The upper rotor of a coaxial toy helicopter is driven from below by a shaft that runs up inside the lower rotor's tube, whose bore is 2.4 mm. Measured from the shaft's lower end, a pressed plastic gear covers z = 0 to 2.4, guide bushes of 2.0 mm bore sit at 2.6 to 4.2 and 52.2 to 53.8, and a plastic rotor head covers 75.7 to 93, held by a 1.4 mm tapping screw whose point enters from the side at 89.7. The head's bore is 2.0 mm over its top 6 mm and widens below that to 2.23 mm near its foot. The bores of gear and head can each be keyed by a moulded flat. It must carry 13 mN m at stall and 0.32 N of lift, run at 6,600 rpm relative to the bushes, resist rust from handling, and let the head come off again; 100,000 a year.

Between a 2.0 mm bush and a 2.4 mm tube, the diameter is nearly settled: 1.96 mm gives 0.04 mm of play in the bushes and 0.22 mm all round in the tube. The length is 93 mm, flush with the gear's hub below and filling the head's bore above.

It is stainless 304 drawn wire, straightened, cut to length, chamfered and ground centreless for the bushes. The flats are then milled and the cross hole drilled.

Friction alone should not carry stall torque into plastic. So each end has a flat, 0.6 mm from the axis: 2.4 mm long for the gear and 6 mm for the head. Even a 1.58 mm round, which fits inside the flatted gear end, would see only 17 MPa at 13 mN m.

A 1.1 mm cross hole at 89.7 mm takes the screw's point. It holds the head against lift, and the head comes off with one screw. Both ends are chamfered 0.3 mm to enter bushes and gear.

CAD program (CadQuery, mm):

```python
"""Inner shaft."""

import cadquery as cq

UPPER_ROTOR_Z = 88
LEAD_IN = 0.3
LOWER_GEAR_Z = 6.5
LOWER_HUB = (-0.7, 1.7)
PLAY = 0.04  # in the bushes
SHAFT_BORE = 2
SHAFT_D, SHAFT_Z, SHAFT_L = SHAFT_BORE - PLAY, LOWER_GEAR_Z + LOWER_HUB[0], 93  # its end is flush with the gear's hub
SHAFT_FLAT, GEAR_FLAT_L, HEAD_FLAT_L = 0.6, LOWER_HUB[1] - LOWER_HUB[0], 6  # a flat runs out at each end, for the gear and for the head
CROSS_HOLE_D = 1.1  # takes the point of the head's screw
HEAD_SCREW_Z = 7.5
CROSS_HOLE_Z = UPPER_ROTOR_Z + HEAD_SCREW_Z - SHAFT_Z


def make_inner_shaft():
    shaft = cq.Workplane("XY").circle(SHAFT_D / 2).extrude(SHAFT_L).edges("%CIRCLE").chamfer(LEAD_IN)
    for z, length in ((SHAFT_L - HEAD_FLAT_L, HEAD_FLAT_L), (0, GEAR_FLAT_L)):
        flat = cq.Workplane("XY", origin=(SHAFT_FLAT, 0, z)).box(SHAFT_D, SHAFT_D, length, centered=(False, True, False))
        shaft = shaft.cut(flat)
    cross_hole = cq.Workplane("YZ", origin=(0, 0, CROSS_HOLE_Z)).circle(CROSS_HOLE_D / 2).extrude(SHAFT_D, both=True)
    return shaft.cut(cross_hole)


result = make_inner_shaft()
```
